This is the housing of an air gripper in which one piston swings two jaws. Heights are from the base, on the cylinder axis.

- Two jaws, 13.94 mm thick, turn on 4 x 30 mm pins 18.5 mm either side of the axis, 48 mm up. They reach 8.3 mm below the pins and leave through the top and both sides. The pins must be locked; each carries up to 430 N.
- A 24.9 mm piston with a 25 mm bore seal moves its underside between 9.6 and 16 mm.
- The 9.95 mm rod runs in a bush with a 14.04 mm shank and a 17 x 1 mm flange, from 29 to 35 mm. A 14 x 2.3 mm seal sits above it.
- An end cap (25.9 mm plug, 27.9 x 1.2 mm flange) has its outer face at 3.3 mm, on a 28 mm DIN 472 circlip.
- Two M5 air fittings, 4 mm round switches, and M6 mounting below and behind, with repeatable location.
- Proof pressure 10.5 bar; at most 200 g; 1,500 a year.

A solid aluminium profile, 52 x 32 mm, brings both switch grooves with it. Each 60 mm length is sawn, bored, milled and hard anodised, which gives the piston seal a hard running surface.

A 14 mm slot leaves 9 mm cheeks. Even all 430 N on the 6.6 mm of full pin diameter held in the back cheek is only 430 / (4 x 6.6) = 16 MPa. The slot floor lies 9.5 mm below the pins, clear of the jaws. Four M3 holes take set screws that lock the pins from the sides.

Everything in the cylinder except the rod goes in from the base. The seal's seat is open downward, and the bush closes it. The bore widens to 26 mm at the lower port, so the piston seal passes the drilling untouched. The wall there is 3 mm thick and sees 1.05 x 13 / 3 = 4.6 MPa at proof pressure.

The mounting threads in the base lie on one diagonal. The 28 mm mouth and one dowel hole locate the base, and two dowel holes locate the back.

The part in build123d (millimetres):

```python
"""Body 25."""

import math
from build123d import *

PITCH = {2.5: 0.45, 3: 0.5, 4: 0.7, 5: 0.8, 6: 1.0}  # ISO metric coarse threads
DRILL_POINT = 140
THREAD_MOUTH = 0.2  # countersink at each tapped hole
LEAD_IN = 0.3  # chamfer at bores, spigots and outside edges
CORNER_R = 0.5  # upright edges of the extrusion
SWITCH_D, SWITCH_MOUTH, SWITCH_INSET = 4.2, 3, 2.4  # C-slot for 4 mm round cylinder switches
SWITCH_LIP_R = 0.4
PORT, PORT_THREAD, PORT_DRILLED = 5, 5, 7  # M5 x 0.8 air ports
SET_SCREW = 3  # M3, ISO 4026
SET_THREAD_SHORT, SET_DRILL_PAST = 0.4, 0.5  # thread and drill end this far from the pivot's centre
PIN_SLIP = 0.03
PIN_RUN = 0.04
JAW_PLAY = 0.06
CAP_FLOAT = 0.15
MAGNET_PLAY = 0.2  # across and along: the holder never clamps the brittle ring
FORK_GAP = 0.2
FORK_RUN_OUT = 0.25  # the drilled root is this much over the roller, for the grinding wheel
ROLLER_FLOAT = 0.3  # end play between tongue and cheek
CENTRE_PIN_SHORT = 0.6  # under the slot's width, so that the pressed pin's ends clear both cheeks
BORE_LEAD, BORE_LEAD_ANGLE = 0.4, 30  # lets the seals into the bore
RELIEF, RELIEF_PAST, RELIEF_ANGLE = 0.5, 0.2, 20  # the bore is wider to just past the opening port's drilling
CAP_STEP = 1  # shoulder of the cap's counterbore
CLIP_SIDE_PLAY = 0.1  # DIN 472 groove
PISTON_GROOVE = 2.5
CAP_GROOVE = 2
CAP_LAND = 0.8
SEAL_FLOAT = 0.2
SEAL_LAND, ROD_CLEAR = 1, 0.2  # the wall that backs the U-cup; it clears the rod, and so does the piston
BUSH_FLANGE_T = 1  # guide bush
HOLDER_SPIGOT_LEN = 1.5
HOLDER_END_GAP = 0.1
SPIGOT_END_GAP = 0.3  # the rod bears on its shoulder, not on its end
REAM_STOCK, REAM_SHORT = 0.2, 0.6  # a reamed hole is drilled this much smaller and, if blind, this much deeper


class Size:
    """The sizes of one gripper. Pairs read (16 mm bore, 25 mm bore); heights are from the base, jaws open."""

    def __init__(s, bore):
        def pair(small, large):
            return small if bore == 16 else large

        # Body
        s.bore = bore
        s.width, s.thick, s.height = pair((34, 22, 45), (52, 32, 60))
        s.slot_w, s.slot_depth = pair((9, 14.5), (14, 21.5))
        s.pivot_x, s.pivot_z, s.pivot_d, s.pivot_mouth = pair((12, 37.5, 3, 3.4), (18.5, 48, 4, 4.6))
        s.port_y, s.close_port_z, s.open_port_z = pair((6, 25.5, 7.5), (9, 30.5, 9))
        s.air_d = pair(1.5, 2)  # drilling from each port to its chamber
        s.air_slant = pair(12, 5)  # the closing port's drilling dips under the roof
        s.seal_od, s.seal_groove = pair((9, 2), (14, 2.5))  # open seat for the rod seal and the guide bush
        s.bush_len, s.bush_flange = pair((4, 11), (6, 17))
        s.bush_press = pair(0.03, 0.04)  # the shank over its H7 seat; pressing closes the bore by about half of this
        s.mount = pair(4, 6)  # M4 or M6 mounting threads
        s.base_x, s.base_y, s.base_thread = pair((12.5, 6.5, 8), (19, 9, 12))
        s.back_x, s.back_z, s.back_thread = pair((11, 17, 6), (18, 24, 10))
        s.dowel_d, s.dowel_depth, s.back_dowel_z = pair((3, 4, 24), (4, 5, 33))  # H7, for the user's ISO 8734 pins
        s.set_screw_len = pair(3, 5)
        s.pivot_len = pair(20, 30)  # the pins end short of the back, which is a mounting face
        s.pivot_end = pair(0.5, 0.4)  # chamfer round each pivot pin's front end
        # Jaw
        s.jaw_t, s.jaw_len = pair((6, 25), (9, 38))
        s.finger, s.finger_end, s.finger_pitch = pair((3, 3, 8), (5, 5, 12))  # M3 or M5 for the user's fingers
        s.fork_tilt = pair(6, 5)  # the fork lies level at mid stroke
        s.arm_h, s.fork_len, s.relief_at = pair((8, 14.2, 7.5), (9.5, 22.3, 11.5))  # lengths from the pivot
        s.root_r, s.heel_r, s.prong_r = pair((2.5, 1.5, 0.8), (3.5, 2, 1))
        # Rod and piston
        s.stroke = pair(4.7, 6.4)
        s.rod_d, s.spigot_d, s.spigot_len = pair((6, 4, 4.5), (10, 7, 5))
        s.tongue_t, s.tongue_below, s.tongue_above = pair((3.4, 4.8, 3), (5, 5.8, 4.5))  # about the centre pin
        s.pin_d, s.roller_d = pair((3, 5), (4, 6))  # centre pin and its two rollers
        s.screw, s.screw_len, s.screw_hole, s.rod_thread = pair((2.5, 6, 2.9, 5), (4, 10, 4.5, 9))  # ISO 4762
        s.head_d, s.head_bore, s.head_depth = pair((4.5, 5, 2.7), (7, 8, 4.2))
        s.piston_land, s.top_land = pair((1.6, 1), (2.4, 1.4))  # under and over the seal
        s.magnet_od, s.magnet_id, s.magnet_t = pair((15, 9, 2.5), (24, 15, 3.5))
        s.holder_t, s.holder_spigot = pair((1.2, 6.5), (1.5, 10))
        s.bumper_d, s.bumper_t = pair((12, 1), (18, 1.5))
        # End cap and DIN 472 circlip
        s.cap_ring = pair(14, 23)  # the O-ring's bore
        s.flange_t, s.stop_d = pair((1, 10), (1.2, 14))
        s.clip_t, s.clip_groove, s.clip_z = pair((1, 20, 1.5), (1.2, 29.4, 2.1))
        s.clip_lug, s.clip_back, s.clip_eye, s.clip_gap = pair((4.1, 2.2, 2, 5), (4.8, 2.9, 2, 5.4))
        # Ratings
        s.grams, s.payload, s.close_torque = pair((100, 0.14, 480), (330, 0.6, 2040))

        # Worked out
        s.floor_z = s.height - s.slot_depth
        s.cheek_y = (s.thick + s.slot_w) / 4
        s.set_reach = s.width / 2 - s.pivot_x
        s.cap_bore = bore + 2 * RELIEF
        s.relief_z = s.open_port_z + s.air_d / 2 + RELIEF_PAST
        s.air_depth = s.width / 2 - math.sqrt((bore / 2) ** 2 - (s.port_y + s.air_d / 2) ** 2) + LEAD_IN
        s.slant_z = s.close_port_z + PORT_DRILLED / 2 * math.tan(math.radians(s.air_slant))  # where it enters the port's mouth
        s.slant_depth = s.air_depth / math.cos(math.radians(s.air_slant))
        s.seal_top = s.floor_z - SEAL_LAND
        s.seal_h = s.seal_groove - SEAL_FLOAT
        s.bush_z = s.seal_top - s.seal_groove - s.bush_len
        s.roof_z = s.bush_z + BUSH_FLANGE_T
        s.jaw_w = s.slot_w - JAW_PLAY
        s.fork_y = s.tongue_t / 2 + FORK_GAP
        s.fork_w = s.roller_d + PIN_RUN
        s.fork_root = s.roller_d + FORK_RUN_OUT
        s.pin_len = s.slot_w - CENTRE_PIN_SHORT
        s.roller_w = (s.slot_w - s.tongue_t) / 2 - ROLLER_FLOAT
        s.roller_y = (s.slot_w + s.tongue_t) / 4
        s.finger_z = [s.jaw_len - s.finger_end - k * s.finger_pitch for k in (0, 1)]
        s.swing = math.degrees(math.atan(s.stroke / 2 / s.pivot_x))  # each way from mid stroke
        s.open_angle = s.fork_tilt + s.swing
        s.pin_z = s.pivot_z + s.stroke / 2
        s.shoulder_z = s.bush_z - s.bumper_t
        s.rod_pin = s.pin_z - s.shoulder_z
        s.rod_top = s.rod_pin + s.tongue_above
        s.holder_z = s.shoulder_z - s.holder_t
        s.crown = s.piston_land + PISTON_GROOVE + s.top_land
        s.piston_h = s.crown + s.magnet_t + MAGNET_PLAY
        s.piston_z = s.holder_z - s.piston_h
        s.cell_top = s.piston_h - HOLDER_SPIGOT_LEN - HOLDER_END_GAP
        s.socket_depth = s.spigot_len - s.holder_t + SPIGOT_END_GAP
        s.counterbore = s.cap_bore + 2 * CAP_STEP
        s.cap_z = s.clip_z + s.clip_t
        s.seat_z = s.cap_z + s.flange_t + CAP_FLOAT
        s.cap_groove_z = s.flange_t + CAP_LAND
        s.cap_rim = s.cap_groove_z + CAP_GROOVE + CAP_LAND
        s.cap_h = s.piston_z - s.stroke - s.cap_z
        s.pull_area = math.pi / 4 * (bore**2 - s.rod_d**2)


LARGE = Size(25)


def point_length(d):
    return d / 2 / math.tan(math.radians(DRILL_POINT / 2))


def drilled_depth(thread, depth):
    """A blind tapped hole is drilled three pitches deeper than its thread."""
    return depth + 3 * PITCH[thread]


def ramp(rise, angle):
    """The length of a lead-in that rises so far at that angle."""
    return rise / math.tan(math.radians(angle))


def half_section(points):
    """A closed half section (radius, height) to revolve about Z."""
    with BuildSketch(Plane.XZ) as section:
        with BuildLine():
            Polyline(*points, close=True)
        make_face()
    return section.sketch


def tapped_hole(thread, depth, drilled):
    """The room of a countersunk blind thread, down from the origin."""
    r, core = thread / 2, (thread - PITCH[thread]) / 2
    with BuildPart() as hole:
        revolve(half_section([(0, 0), (r + THREAD_MOUTH, 0), (r, -THREAD_MOUTH), (r, -depth), (core, -depth),
                              (core, -drilled), (0, -drilled - point_length(2 * core))]), Axis.Z)
    return hole.part


def drilling(d, depth):
    """The room of a drilled hole, down from the origin."""
    with BuildPart() as hole:
        revolve(half_section([(0, 0), (d / 2, 0), (d / 2, -depth), (0, -depth - point_length(d))]), Axis.Z)
    return hole.part


def dowel_hole(d, depth):
    """The room of a countersunk blind reamed hole, down from the origin."""
    r, core, drilled = d / 2, (d - REAM_STOCK) / 2, depth + REAM_SHORT
    with BuildPart() as hole:
        revolve(half_section([(0, 0), (r + LEAD_IN, 0), (r, -LEAD_IN), (r, -depth), (core, -depth),
                              (core, -drilled), (0, -drilled - point_length(2 * core))]), Axis.Z)
    return hole.part


def through_hole(d, mouth, length):
    """The room of a hole with a countersink at each end, centred on the origin."""
    r, sink, end = d / 2, (mouth - d) / 2, length / 2
    with BuildPart() as hole:
        revolve(half_section([(0, end), (r + sink, end), (r, end - sink), (r, sink - end), (r + sink, -end), (0, -end)]), Axis.Z)
    return hole.part


def body_section(s):
    """The extruded section, with a switch groove in each narrow side."""
    with BuildSketch() as section:
        RectangleRounded(s.width, s.thick, CORNER_R)
        with GridLocations(s.width - 2 * SWITCH_INSET, 0, 2, 1):
            Circle(SWITCH_D / 2, mode=Mode.SUBTRACT)
        with GridLocations(s.width, 0, 2, 1):
            Rectangle(2 * SWITCH_INSET, SWITCH_MOUTH, mode=Mode.SUBTRACT)
        fillet([v for v in section.vertices() if math.isclose(abs(v.Y), SWITCH_MOUTH / 2, abs_tol=1e-6)], SWITCH_LIP_R)
    return section.sketch


def cylinder_wall(s):
    """The wall (radius, height) from the base to the roof: circlip groove, cap seat, relief and bore."""
    # The piston seal passes the opening port's drilling in the relief without touching, and is first squeezed on the ramp above it
    mouth, groove, relief, bore = s.counterbore / 2, s.clip_groove / 2, s.cap_bore / 2, s.bore / 2
    groove_top = s.cap_z + CLIP_SIDE_PLAY
    return [(mouth + LEAD_IN, 0), (mouth, LEAD_IN), (mouth, s.clip_z), (groove, s.clip_z), (groove, groove_top), (mouth, groove_top),
            (mouth, s.seat_z), (relief + BORE_LEAD, s.seat_z), (relief, s.seat_z + ramp(BORE_LEAD, BORE_LEAD_ANGLE)),
            (relief, s.relief_z), (bore, s.relief_z + ramp(RELIEF, RELIEF_ANGLE)), (bore, s.roof_z)]


def seal_seat(s):
    """Open toward the cylinder: the rod seal goes straight in, heel first, and the guide bush follows it."""
    seat = s.seal_od / 2
    return [(seat + LEAD_IN, s.roof_z), (seat, s.roof_z + ramp(LEAD_IN, BORE_LEAD_ANGLE)), (seat, s.seal_top)]


def slant_way(s):
    """The way in which the closing port's drilling is drilled."""
    slant = math.radians(s.air_slant)
    return Vector(-math.cos(slant), 0, -math.sin(slant))


s = LARGE

clear = (s.rod_d + ROD_CLEAR) / 2
rod_way = [(clear, s.seal_top), (clear, s.floor_z - LEAD_IN), (clear + LEAD_IN, s.floor_z)]
pivot_hole = through_hole(s.pivot_d + PIN_SLIP, s.pivot_mouth, s.thick)
set_hole = tapped_hole(SET_SCREW, s.set_reach - SET_THREAD_SHORT, s.set_reach + SET_DRILL_PAST)
port, air_way, slanted_way = tapped_hole(PORT, PORT_THREAD, PORT_DRILLED), drilling(s.air_d, s.air_depth), drilling(s.air_d, s.slant_depth)
base_hole = tapped_hole(s.mount, s.base_thread, drilled_depth(s.mount, s.base_thread))
back_hole = tapped_hole(s.mount, s.back_thread, drilled_depth(s.mount, s.back_thread))
locating_hole = dowel_hole(s.dowel_d, s.dowel_depth)
with BuildPart() as block:
    with BuildSketch():
        RectangleRounded(s.width, s.thick, CORNER_R)
    extrude(amount=s.height)
    chamfer(block.edges().group_by(Axis.Z)[0] + block.edges().group_by(Axis.Z)[-1], LEAD_IN)
    extrude(body_section(s), amount=s.height, mode=Mode.INTERSECT)
    # Jaw slot, with a lead-in along each cheek
    with BuildSketch(Plane.YZ):
        with Locations((0, s.floor_z)):
            Rectangle(s.slot_w, s.slot_depth, align=(Align.CENTER, Align.MIN))
        with Locations((0, s.height)):
            Trapezoid(s.slot_w + 2 * LEAD_IN, LEAD_IN, 45, rotation=180, align=(Align.CENTER, Align.MIN))
    extrude(amount=s.width / 2, both=True, mode=Mode.SUBTRACT)
    # Cylinder, seat for guide bush and rod seal, and the rod's way into the slot
    revolve(half_section([(0, 0), *cylinder_wall(s), *seal_seat(s), *rod_way, (0, s.floor_z)]), Axis.Z, mode=Mode.SUBTRACT)
    # Pivots, reamed through both cheeks
    with Locations(*[Plane((side * s.pivot_x, 0, s.pivot_z), z_dir=(0, 1, 0)) for side in (1, -1)]):
        add(pivot_hole, mode=Mode.SUBTRACT)
    # A set screw in each end of each cheek
    with Locations(*[Plane((side * s.width / 2, y, s.pivot_z), z_dir=(side, 0, 0)) for side in (1, -1) for y in (s.cheek_y, -s.cheek_y)]):
        add(set_hole, mode=Mode.SUBTRACT)
    # Closing port high at the front, opening port low at the back
    with Locations(*[Plane((s.width / 2, y, z), z_dir=(1, 0, 0)) for y, z in ((-s.port_y, s.close_port_z), (s.port_y, s.open_port_z))]):
        add(port, mode=Mode.SUBTRACT)
    # A drilling from each port to its chamber
    with Locations(Plane((s.width / 2, s.port_y, s.open_port_z), z_dir=(1, 0, 0))):
        add(air_way, mode=Mode.SUBTRACT)
    with Locations(Plane((s.width / 2, -s.port_y, s.slant_z), z_dir=-slant_way(s))):
        add(slanted_way, mode=Mode.SUBTRACT)
    # Mounting threads in the base and the back
    with Locations(*[Plane((side * s.base_x, -side * s.base_y, 0), z_dir=(0, 0, -1)) for side in (1, -1)]):
        add(base_hole, mode=Mode.SUBTRACT)
    with Locations(*[Plane((side * s.back_x, s.thick / 2, s.back_z), z_dir=(0, 1, 0)) for side in (1, -1)]):
        add(back_hole, mode=Mode.SUBTRACT)
    # On its base the body is centred by the counterbore's mouth (H9) and clocked by one dowel; on its back it takes two
    with Locations(Plane((-s.base_x, -s.base_y, 0), z_dir=(0, 0, -1)),
                   *[Plane((side * s.back_x, s.thick / 2, s.back_dowel_z), z_dir=(0, 1, 0)) for side in (1, -1)]):
        add(locating_hole, mode=Mode.SUBTRACT)

result = block.part
```
